Between a hard thigh cuff and the wearer's trousers, something must spread a push of up to 177 N. The cuff's inner front face is 68 mm high and gives about 106 mm of clear length, from the end of a tight bend to the bulge round a strap bar. Along that length it bends twice the same way, at 45 mm radius, by 34 and then 36 degrees. The part gets muddy and sweaty, and must come off by hand for washing. The cuffs on both legs need one each, 200 a year in all.

The pad has to be soft, follow two bends and wash easily. Closed-cell foam does this without soaking up much water, and 6 mm is thin enough to lay flat round a 45 mm radius. It needs no moulded shape: a plain strip is cut flat and pressed onto the cuff, where hook and loop holds it and lets it peel off.

The strip is 64 mm wide, which leaves 2 mm of cuff at each edge, so the foam doesn't catch on clothes. Its length is about 97 mm along its middle, or 101 along the cuff. That leaves a few millimetres before the tight bend and the strap bar, where an end would lift.

Spread evenly, 177 N over 64 × 97 mm is about 0.03 MPa. The real pressure will peak where the thigh is firm, so comfort is to be tried on wearers.

The part in OpenSCAD (millimetres):

```openscad
/* Thigh pad. */

$fn = 180;

PLATE_Z = -25;
WING_T = 2;
HIP_PAD_T = 6;
CUFF_H = 68;
CUFF_BACK = PLATE_Z - WING_T - HIP_PAD_T - 3;  // the shell stands off to just inside the hip pad's face, so that the link hangs plumb beside the thigh
CUFF_INSIDE = [[-43, -44], [-29, CUFF_BACK, 20], [19, CUFF_BACK, 18], [53, -74, 45], [59, -116, 45], [45, -142]];
THIGH_PAD_T = 6;

function xy(p) = [p[0], p[1]];
function heading(p, q) = atan2(q[1] - p[1], q[0] - p[0]);
function left(angle) = [-sin(angle), cos(angle)];

// The point at that distance from p on the way to q.
function toward(p, q, length) = xy(p) + (xy(q) - xy(p)) * length / norm(xy(q) - xy(p));

// A rounded right-hand corner at p = [x, y, radius], moved inward by depth.
function bend(p, from, to, depth) =
    let (
        centre = xy(p) - left((from + to) / 2) * p[2] / cos((to - from) / 2),
        n = ceil($fn * abs(to - from) / 360)
    )
    [for (i = [0:n]) centre + (p[2] - depth) * left(from + (to - from) * i / n)];

// The pad's curve at some depth from the face that lies on the cuff.
function layer(points, depth) =
    let (
        last = len(points) - 1,
        ways = [for (k = [0:last - 1]) heading(points[k], points[k + 1])]
    )
    concat(
        [xy(points[0]) - depth * left(ways[0])],
        [for (k = [1:last - 1]) each bend(points[k], ways[k - 1], ways[k], depth)],
        [xy(points[last]) - depth * left(ways[last - 1])]
    );

function reversed(list) = [for (i = [len(list) - 1:-1:0]) list[i]];

THIGH_PAD_PLAN = [
    toward(CUFF_INSIDE[2], CUFF_INSIDE[3], 10),
    CUFF_INSIDE[3],
    CUFF_INSIDE[4],
    toward(CUFF_INSIDE[5], CUFF_INSIDE[4], 10)
];

module strap(width, thickness, plan) {
    // the band starts at the origin and runs toward +x
    rotate([90, 0, 0])
        linear_extrude(height = width, center = true)
            translate([0, thickness / 2])
                rotate(-heading(plan[0], plan[1]))
                    translate(-plan[0])
                        polygon(concat(layer(plan, 0), reversed(layer(plan, thickness))));
}

strap(CUFF_H - 4, THIGH_PAD_T, THIGH_PAD_PLAN);
```
